Needed 40 times a year, this cross wall stiffens the front of a drone's centre spar, has a 2 mm metal spar plate bonded to its rear face, and is the rear wall of the petrol tank's bay, whose deck has its top at z 255. From the centreline and ground level, it takes 10 × 30 mm tenons at y ±186, ±322 and ±439 (z 310, 318 and 326, tilted 3.5° with the wings), a 6 × 30 mm tenon at y ±405, z 323, 12 mm square rails at y ±89 with their tops at z 267, four M6 bolts of a landing strut at y ±24, z 155 and 186, and a 5 mm fuel hose at y −24, z 240. The body inside is 960 mm wide and about 260 mm deep in the middle; a wing tenon presses up or down with up to 700 N, and cable looms must cross above the deck.

Most of the bending belongs to the metal plate. This wall keeps the plate flat, bears the tenons and holds back fuel. Birch plywood 6 mm thick does that at low mass once its tank side is coated, and the laser cuts outline and mortises in one go. 

The piece runs from wing root to wing root in one length of about 950 mm. Its mortises are 30.2 mm high, so the tenons bear on top and bottom. They are 10.6 mm wide for a 10 mm tenon, since rolled plate varies; epoxy fills the rest. If the plywood took the whole 700 N, the bearing stress would be 700 / (10 × 6) = 12 MPa.

The loom opening, 152 × 62 mm, starts at z 256, just above the deck. Below it the wall is closed except for the bolts and a 6 mm hole for the hose. The hole leaves a gap of 0.5 mm all round the 5 mm hose, which would let petrol and vapour through to the looms, so it is filled with fuel-proof sealant when the hose is through. The bolts have 0.2 mm all round in their 6.4 mm holes, and are set in the same sealant. Bare plywood soaks up petrol, so the tank side gets a coat of fuel-proof two-pack polyurethane once the wall is bonded in.

The part in FreeCAD (millimetres):

```python
"""Front spar frame. Also the rear wall of the fuel bay, with fuel-proof two-pack polyurethane on its tank side."""

import math
import FreeCAD as App
import Part
from FreeCAD import Vector

UP, DOWN = 1, -1
LEFT, RIGHT = -1, 1
BOND = 0.15  # epoxy line between a skin and what it lies on
FAR = 700  # reach of a through cut
BODY_WALL = 2.5
ROOT_Y, ROOT_Z, ROOT_LE, ROOT_CHORD = 480, 317, 1091, 341  # the wing joint
STRAKE_SWEEP, TRAIL_SWEEP, STUB_RISE, APEX = 0.77, 0.1, 0.105, 70  # mm per mm of span; rounding at the centre line
WING_THICK, WING_CAMBER = 0.16, 0.04  # NACA 4416
FOREBODY = [  # x, half width, chine, top, keel, roundness of the chine
    (252, 105, 252, 357, 147, 1), (292, 105, 252, 357, 147, 1), (400, 110, 268, 357, 150, 0.45), (550, 116, 272, 353, 152, 0.35),
    (660, 121, 274, 349, 147, 0.35), (710, 123, 275, 348, 128, 0.4), (770, 126, 277, 349, 86, 0.5), (860, 130, 282, 353, 38, 0.6)]
AFTBODY = [  # x, spine above the wing, belly below it, half width of the belly
    (710, 16, 113, 100), (770, 17, 155, 104), (835, 18, 197, 108), (880, 13, 204, 110), (950, 4, 200, 112), (1055, 0, 189, 112),
    (1160, 0, 175, 110), (1270, 0, 143, 104), (1380, 0, 62, 92), (1450, 0, 0, 84), (1520, 0, 0, 84)]
BLEND_FROM, BLEND_TO = 720, 860  # the forebody turns into the centre section
PLY = 6
JOINER_X = 1202
JOINER_Z = 11
JOINER_IN = 300
SLEEVE_D = 35
WING_SCREWS = (-40, -158)  # middles of the two outer ring tenons, along the span from the wing joint
SPAR_PLATE = 2
SPAR_GAP = SLEEVE_D + 0.2
SPAR_FRAME_X = JOINER_X - ((SPAR_GAP + PLY) / 2 + SPAR_PLATE)
RING, RING_TENON = 10, 30  # rings hold each sleeve, and are tenoned through plates and frames
RING_MORTISE = RING + 0.6
RIB_MORTISE = PLY + 0.4
HOOK_AT = RING / 2 + 1 - JOINER_IN
LONGERON = 12
CHINE_RAIL_Y = 89
CHINE_RAIL_TOP = 267
DIHEDRAL = 3.5
JOINT_GAP = 0.1
BOOM_Y = 405
STRUT_FOOT = (1160, 21)
STRUT_LENGTH = 115
BRACKET_BOLT_Y = 24
BRACKET_BOLTS = (19, 50)
FEED_HOLE = (-24, 240)  # y, z; fuel-proof sealant fills the gap round the hose
FRAME_WINDOW = 76
SPAR_SILL = 256
X = Vector(1, 0, 0)


def faired(rows, x):
    """The other columns of rows at x, on a smooth curve that never overshoots them."""
    x = min(max(x, rows[0][0]), rows[-1][0])
    k = min(sum(row[0] <= x for row in rows) - 1, len(rows) - 2)
    step = rows[k + 1][0] - rows[k][0]
    t, values = (x - rows[k][0]) / step, []
    for i in range(1, len(rows[0])):
        a, b, c = ((rows[j + 1][i] - rows[j][i]) / (rows[j + 1][0] - rows[j][0]) for j in (max(k - 1, 0), k, min(k + 1, len(rows) - 2)))
        start, end = (2 * p * q / (p + q) if p * q > 0 else 0 for p, q in ((a, b), (b, c)))
        values.append(rows[k][i] + step * t * (b * t * (3 - 2 * t) + start * (1 - t) ** 2 + end * t * (t - 1)))
    return values


def larger(a, b, blend):
    """The larger of two sizes, with the corner between them rounded."""
    return max(a, b) + max(blend - abs(a - b), 0) ** 3 / (6 * blend ** 2)


def spread(start, end, steps):
    return [start + (end - start) * k / steps for k in range(steps + 1)]


def aerofoil(along, chord, side, thick, camber, edge):
    """Height of a NACA four-digit section over its chord line; the trailing edge is 2 x edge thick."""
    f = max(along / chord, 0)
    half = 5 * thick * (0.2969 * math.sqrt(f) - 0.126 * f - 0.3516 * f ** 2 + 0.2843 * f ** 3 - 0.1036 * f ** 4)
    mean = camber * (1 - ((f - 0.4) / (0.4 if f < 0.4 else 0.6)) ** 2)
    return chord * (mean + side * half) + side * edge * f


def stub_plan(y):
    """Leading edge, chord and height of the centre section at y."""
    out = math.hypot(y, APEX) - math.hypot(ROOT_Y, APEX)
    return ROOT_LE + STRAKE_SWEEP * out, larger(ROOT_CHORD - (STRAKE_SWEEP + TRAIL_SWEEP) * out, 200, 100), ROOT_Z + STUB_RISE * out


def strake_half(x):
    return math.sqrt(max(math.hypot(ROOT_Y, APEX) + (x - ROOT_LE) / STRAKE_SWEEP, APEX) ** 2 - APEX ** 2)


def body_row(x):
    chine_half, *fore = faired(FOREBODY, x)
    return larger(chine_half, strake_half(x), 90), *fore, *faired(AFTBODY, x)


def body_height(x, y, side):
    """Height of the body's upper or lower outside."""
    half, chine, top, keel, roundness, spine, belly, belly_half = body_row(x)
    across = min(abs(y) / half, 1)
    arch = chine + ((top if side == UP else keel) - chine) * (roundness * math.sqrt(1 - across ** 2) + (1 - roundness) * (1 - across ** 4))
    wing_x = larger(x, 850, 50)
    lead, chord, level = stub_plan(across * strake_half(wing_x))
    ridge = spine * math.exp(-(y / 90) ** 4) if side == UP else -belly * math.exp(-(y / belly_half) ** 6)
    wing = level + aerofoil(wing_x - lead, chord, side, WING_THICK, WING_CAMBER, BODY_WALL) + ridge * (1 - across ** 8)
    t = min(max((x - BLEND_FROM) / (BLEND_TO - BLEND_FROM), 0), 1)
    return arch + (wing - arch) * t * t * (3 - 2 * t) + side * BOND / 2


def body_line(side, x, s):
    """Section of a body shell at x, from its left rim (s = -1) to its right (s = 1)."""
    half, wave = body_row(x)[0], math.sin(s * math.pi / 2)
    middle = -larger(-half, -150, 60)
    y = middle * wave + (half - middle) * wave ** 15
    return y, body_height(x, y, side)


def body_s(x, y):
    """Where y lies on the section at x."""
    low, high = -1, 1
    for _ in range(30):
        s = (low + high) / 2
        low, high = (s, high) if body_line(UP, x, s)[0] < y else (low, s)
    return s


def inside(x, spots, side, depth, thick):
    """Points of a section that lie depth under the skin; a plate of that thickness clears it on both faces."""
    points = []
    for s in spots:
        here, before, after = (complex(*body_line(side, x, v)) for v in (s, max(s - 1e-3, spots[0]), min(s + 1e-3, spots[-1])))
        out = 1j * side * (after - before) / abs(after - before)
        lean = ((complex(*body_line(side, x + 0.5, s)) - complex(*body_line(side, x - 0.5, s))) / out).real
        point = here - out * (depth * math.hypot(1, lean) + thick / 2 * abs(lean))
        points.append(Vector(-thick / 2, point.real, point.imag))
    return points


def spline(points):
    curve = Part.BSplineCurve()
    curve.interpolate(Points=points, Parameters=[float(k) for k in range(len(points))])
    return curve.toShape()


def window(y0, y1, z0, z1, radius=0.0):
    """Cutter for a rectangular opening."""
    box = Part.makeBox(2 * FAR, y1 - y0, z1 - z0, Vector(-FAR, y0, z0))
    if radius:
        box = box.makeFillet(radius, [e for e in box.Edges if e.BoundBox.XLength > FAR])
    return box


def disc(y, z, d):
    """Cutter for a round hole."""
    return Part.makeCylinder(d / 2, 2 * FAR, Vector(-FAR, y, z), X)


def frame_outline(x, thick, half):
    end = body_s(x, half)
    upper, lower = (inside(x, spread(-end, end, 60), side, BODY_WALL + BOND, thick) for side in (UP, DOWN))
    lower.reverse()
    return Part.Face(Part.Wire([
        spline(upper), Part.makeLine(upper[-1], lower[0]),
        spline(lower), Part.makeLine(lower[-1], upper[0])]))


def mortise(y, z, width, tenon):
    """The tenon bears on its top and bottom."""
    return window(y - width / 2, y + width / 2, z - tenon / 2 - 0.1, z + tenon / 2 + 0.1)


frame = frame_outline(SPAR_FRAME_X, PLY, ROOT_Y + 10).extrude(X * PLY)

openings = [window(-FRAME_WINDOW, FRAME_WINDOW, SPAR_SILL, 318, 22), disc(*FEED_HOLE, 6)]
for side in (LEFT, RIGHT):
    # longeron hole
    rail_y = side * CHINE_RAIL_Y
    openings.append(window(rail_y - LONGERON / 2 - 0.1, rail_y + LONGERON / 2 + 0.1,
                           CHINE_RAIL_TOP - LONGERON - 0.1, CHINE_RAIL_TOP + 0.1))

    # bracket bolts
    for up in BRACKET_BOLTS:
        openings.append(disc(side * BRACKET_BOLT_Y, STRUT_FOOT[1] + STRUT_LENGTH + up, 6.4))

    # mortises for the sleeve rings, and the end at the wing root
    root = App.Placement(Vector(0, side * ROOT_Y, ROOT_Z), App.Rotation(X, side * DIHEDRAL))
    at_root = [mortise(side * y, JOINER_Z, RING_MORTISE, RING_TENON) for y in (*WING_SCREWS, HOOK_AT)]
    near, far = sorted((side * (-PLY - 2 * JOINT_GAP), side * FAR))
    at_root.append(window(near, far, -FAR, FAR))
    openings += [cutter.transformed(root.toMatrix()) for cutter in at_root]

    # mortise for the boom rib, at the height of the joiner's axis where it passes the rib
    boom_sleeve_z = root.multVec(Vector(0, side * (BOOM_Y - ROOT_Y + 0.5), JOINER_Z)).z
    openings.append(mortise(side * BOOM_Y, boom_sleeve_z, RIB_MORTISE, RING_TENON))

result = frame.cut(openings)
Part.show(result)
```
